- Job: shuts the bottom of a gripper's air cylinder and stops the piston at the end of its downward stroke.
- Datum: the gripper's base plane, Z 0, which bolts to a robot plate. Nothing may bear on that plate except the housing's feet.
- Housing: a recess 59 mm long and 44 mm deep, with its seat at Z 4.2. Above it opens an oval bore, 56.8 x 32.8 mm with round ends. Four M3 threads lie at X ±21.5, Y ±18.
- Piston: its flat underside must stop at Z 9. A bolt head, 10 mm across, hangs from its centre down to Z 6. Air arrives at the bore's edge between Z 8 and Z 10 and must reach the whole underside.
- Load: 8 bar on the oval, about 1.3 kN. Coolant outside.
- Quantity: 600 a year.

The cover has to seal, stop the piston and stay off the robot plate. I mill it from 7075-T6 flat bar on two sides and hard anodise it.

The plate is 4.0 mm thick in a 4.2 mm recess, so it seats on metal and stands back 0.2 mm from the base. A pilot 3.8 mm high enters the bore and carries a 1.5 mm O-ring in a 1.2 mm gland, a 20 % squeeze. The seal is radial and doesn't depend on screw tension. Countersunk screws stay below the surface.

A ring 24 mm across and 1 mm high stops the piston at Z 9 and keeps the rest of its underside open to air. A 4 mm gap across the ring lets air into the middle. The pocket inside, 13 mm wide and 4 mm deep, clears the bolt head by 1 mm. The shape is symmetrical, so it can't go in the wrong way round.

The part in OpenSCAD (millimetres):

```openscad
// Cover. It is the same either way round. Z 0 here is its underside, 0.2 mm above the gripper's base plane.

$fn = 96;
eps = 0.01;

LEAD_IN = 0.3;  // 45 degree chamfer where two pieces are put together
DEPTH = 44;
RECESS_L = 59;  // between the feet, for the cover
RECESS_H = 4.2;
BORE_L = 56;  // oval, with round ends; lapped after anodising
BORE_W = 32;
PISTON_Z = 9;
HUB_D = 24;
ENTRY_STEP = 0.4;
COVER_SUNK = 0.2;  // it seats on metal, and stands back so that only the feet bear
COVER_PLAY = 0.3;
COVER_L = RECESS_L - COVER_PLAY;
COVER_T = RECESS_H - COVER_SUNK;
PILOT_H = 3.8;  // in the cylinder's entry
PILOT_PLAY = 0.2;
COVER_GROOVE_W = 2;
COVER_GLAND = 1.2;
COVER_SEAL_Z = 2;
COVER_H = PISTON_Z - COVER_SUNK;  // to the ring on which the piston stops
BOLT_ROOM_D = 13;  // for the bolt's head, with a gap in the ring for the air
BOLT_ROOM = 4;
STOP_GAP = 4;
SCREW_HOLE = 3.4;
SCREW_HEAD_D = 6.72;
SCREW_X = 21.5;
SCREW_Y = 18;
SCREW_SUNK = 0.1;
SCREW_SINK_D = SCREW_HEAD_D + 2 * SCREW_SUNK;
SIDES = [-1, 1];
SCREWS = [for (i = SIDES, j = SIDES) [i * SCREW_X, j * SCREW_Y]];

// The cylinder's outline, drawn in by so much a side.
module oval(inset = 0) {
    hull()
        for (i = SIDES)
            translate([i * (BORE_L - BORE_W) / 2, 0])
                circle(r = BORE_W / 2 - inset);
}

// A groove round an oval piece, centred on z; its floor lies so far inside the cylinder's outline.
module oval_groove(z, width, inset) {
    translate([0, 0, z])
        linear_extrude(width, center = true)
            difference() {
                oval(-ENTRY_STEP);
                oval(inset);
            }
}

module plate() {
    rotate([90, 0, 90])
        linear_extrude(COVER_L, center = true)
            polygon([
                [-DEPTH / 2, 0],
                [DEPTH / 2, 0],
                [DEPTH / 2, COVER_T - LEAD_IN],
                [DEPTH / 2 - LEAD_IN, COVER_T],
                [-DEPTH / 2 + LEAD_IN, COVER_T],
                [-DEPTH / 2, COVER_T - LEAD_IN]
            ]);
}

module countersink() {
    translate([0, 0, -eps]) {
        cylinder(d = SCREW_HOLE, h = COVER_T + 2 * eps);
        cylinder(r1 = SCREW_SINK_D / 2 + eps, r2 = 0, h = SCREW_SINK_D / 2 + eps);
    }
}

module pilot() {
    inset = PILOT_PLAY / 2 - ENTRY_STEP;
    translate([0, 0, COVER_T - eps])
        hull() {
            linear_extrude(PILOT_H - LEAD_IN + eps) oval(inset);
            linear_extrude(PILOT_H + eps) oval(inset + LEAD_IN);
        }
}

module stop_ring() {
    translate([0, 0, COVER_T + PILOT_H - eps])
        linear_extrude(COVER_H - COVER_T - PILOT_H + eps)
            difference() {
                circle(d = HUB_D);
                square([HUB_D + 2 * eps, STOP_GAP], center = true);
            }
}

difference() {
    union() {
        plate();
        // Pilot with its O-ring groove
        difference() {
            pilot();
            oval_groove(COVER_T + COVER_SEAL_Z, COVER_GROOVE_W, COVER_GLAND - ENTRY_STEP);
        }
        // Stop ring, and room for the piston bolt's head
        stop_ring();
    }
    translate([0, 0, COVER_H - BOLT_ROOM])
        cylinder(d = BOLT_ROOM_D, h = BOLT_ROOM + eps);
    // Countersinks
    for (p = SCREWS)
        translate(p) countersink();
}
```
